The electronics bay in a delivery robot's nose needs a removable cover on each side, so that the computer can come out through a wheel arch. That makes 40 a year. Measure forward from the rear wall's post faces and up from the tray. M4 threads lie in the tray's flange at (40, 13) and (230, 13), and in the wall's flange at (-12, 70) and (-12, 185); that flange ends at -21. A crossmember's front face is at 0 and its underside at 211. Ahead and above, the body's inside passes through about (272, 0), (266, 100), (206, 161), (102, 226) and (54, 248), and must not be touched. One lead passes at (160, 40) in a grommet for an 8 mm hole. The wheel throws water at it.

Nothing loads this cover but spray, so it is one flat sheet, 1.52 mm thick, with no folds: flat, it fits either side of the bay. It is laser cut from 5052, which stands wet weather bare, so the edges need no coating after cutting.

The front and top edges follow the body 2 mm inside it, close enough to stop most water without rubbing. At the back the sheet steps round the crossmember with 1 mm of play: below it, the sheet runs back to the end of the wall's flange; at the crossmember's own height, it starts just ahead. Four 5 mm holes leave the M4 screws 1 mm of play for errors in the welded bay. The lead has its own 8 mm hole.

The part in build123d (millimetres):

```python
"""Nose side. Comes off by four screws, and lets the computer out through a wheel arch. Drawn flat, x forward from the robot's middle and y up from the ground: the post faces lie at x = 540.05, the tray at y = 320. The body's nose is shaped like its tail, which the functions below describe."""

import functools
import math
from build123d import *

WHEELBASE = 820
AXLE_Y = WHEELBASE / 2
SKIN = [(90, 469, 470, 702, 172, 62), (150, 483, 487, 743, 188, 114), (205, 491, 496, 779, 194, 152), (265, 495, 501, 804, 197, 180),
        (335, 496, 503, 824, 197, 192), (395, 492, 503, 822, 197, 192), (437, 487, 502, 809, 194, 194), (467, 481, 499, 778, 188, 202),
        (496, 469, 496, 732, 180, 212), (521, 443, 492, 690, 174, 216), (543, 407, 481, 651, 162, 202), (559, 376, 448, 621, 136, 174),
        (569, 345, 362, 594, 70, 130)]
WAIST = (110, 330)  # between these the waist swells into the fenders
TAPER, CROWN, NOSE_FLAT = 3, 8, 300  # the fenders draw in toward the ends, and the ends are bowed
SHELL = 3
DECK_GAP = 0.4
FRAME_TOP = SKIN[-1][0] + DECK_GAP
TUBE = 38.1
RAIL_Z = FRAME_TOP - TUBE
END_Y = 521
FRAME_END = END_Y + TUBE / 2
TRAY_Z = 320
TRAY_HALF = 175
SPLASH_GAP = 2
BAY_PANEL_Z = (320, 360, 395, 420, 440, 460, 484)
BAY_DECK_Z = (484, 515, 545, 560, 568)
FIREWALL_LEG, NOSE_SIDE_SCREWS = 21, {"tray": [(580, 333), (770, 333)], "firewall": [(528, 390), (528, 505)]}
LEAD_HOLE, LEAD_AT = 8, {"nose": [(700, 360)], "tail": [(665, 434), (700, 434)]}  # for the leads of light strips and sonars
THIN_T = 1.52
Z = Vector(0, 0, 1)
CUT = Mode.SUBTRACT


def spot(at, z=Z, x=None):
    """A place: its origin, and the ways of its z and x."""
    return Location(Plane(at, x_dir=x, z_dir=z))


def point(place, x=0, y=0, z=0):
    return (place * Pos(x, y, z)).position


def solve(miss, low, high):
    """The value between low and high at which miss is nought."""
    for _ in range(40):
        middle = (low + high) / 2
        low, high = (low, middle) if miss(low) * miss(middle) <= 0 else (middle, high)
    return middle


def skin_row(t):
    """The sizes of the body's section, running smoothly close to the rows of SKIN as t runs through their numbers."""
    k = min(max(int(t), 0), len(SKIN) - 2)
    f, a, b = t - k, SKIN[k], SKIN[k + 1]
    before = SKIN[k - 1] if k else [2 * p - q for p, q in zip(a, b)]
    after = SKIN[k + 2] if k + 2 < len(SKIN) else [2 * q - p for p, q in zip(a, b)]
    weights = ((1 - f) ** 3, 3 * f ** 3 - 6 * f * f + 4, 3 * f * (1 + f - f * f) + 1, f ** 3)
    return [sum(w * v for w, v in zip(weights, column)) / 6 for column in zip(before, a, b, after)]


def skin_point(t, s):
    """A point on the left rear quarter. s is 0 at the waist, 1 at the axle, 2 to 3 round the corner, 4 in the middle of the end."""
    z, waist, wide, long, rx, ry = skin_row(t)
    lean, bow = math.radians(TAPER), 2 * CROWN / NOSE_FLAT
    y1 = long - CROWN - ry * (1 - math.sin(lean))
    x1 = wide - (y1 - AXLE_Y) * math.tan(lean)
    if s <= 1:
        f = min(max((s * AXLE_Y - WAIST[0]) / (WAIST[1] - WAIST[0]), 0), 1)
        return Vector(waist + (wide - waist) * f * f * (3 - 2 * f), s * AXLE_Y, z)
    if s <= 2:
        return Vector(wide + (x1 - wide) * (s - 1), AXLE_Y + (y1 - AXLE_Y) * (s - 1), z)
    if s <= 3:
        a = lean + (math.pi / 2 - lean - bow) * (s - 2)
        return Vector(x1 + rx * (math.cos(a) - math.cos(lean)), y1 + ry * (math.sin(a) - math.sin(lean)), z)
    end = skin_point(t, 3)
    return Vector(end.X * (4 - s), end.Y + CROWN * (1 - (4 - s) ** 2), z)


def skin_normal(t, s, step=0.02):
    return (skin_point(t, s + step) - skin_point(t, s - step)).cross(skin_point(t + step, s) - skin_point(t - step, s)).normalized()


@functools.cache
def on_skin(z, x=None, y=None):
    """The place on the tail at x, or on the left side at y; its z points outward."""
    t = solve(lambda t: skin_row(t)[0] - z, 0, len(SKIN) - 1)
    s = solve(lambda s: skin_point(t, s).X - abs(x), 2, 4.01) if y is None else solve(lambda s: skin_point(t, s).Y - abs(y), -0.01, 3)
    at, normal = (Vector(math.copysign(v.X, x or 1), math.copysign(v.Y, y or 1), v.Z) for v in (skin_point(t, s), skin_normal(t, s)))
    return spot(at, normal, Z.cross(normal))


def bay_side(back):
    """The outline in (y, z) of a wall beside an end tray, which begins with the points back."""
    edge = [point(on_skin(z, x=TRAY_HALF), z=depth - SPLASH_GAP) for levels, depth in ((BAY_PANEL_Z, -SHELL), (BAY_DECK_Z, DECK_GAP)) for z in levels]
    with BuildSketch() as outline:
        Polygon((back[0][0], edge[-1].Z), *back[1:], (edge[0].Y, TRAY_Z), *[(p.Y, p.Z) for p in edge[1:]], align=None)
    return outline.sketch


leg, top = FRAME_END - FIREWALL_LEG, RAIL_Z - 1
with BuildPart() as side:
    with BuildSketch():
        add(bay_side([(FRAME_END + 1, 0), (FRAME_END + 1, top), (leg, top), (leg, TRAY_Z)]))
        with Locations(*[at for screws in NOSE_SIDE_SCREWS.values() for at in screws]):
            Circle(2.5, mode=CUT)
        with Locations(*LEAD_AT["nose"]):
            Circle(LEAD_HOLE / 2, mode=CUT)
    extrude(amount=THIN_T / 2, both=True)

result = side.part
```
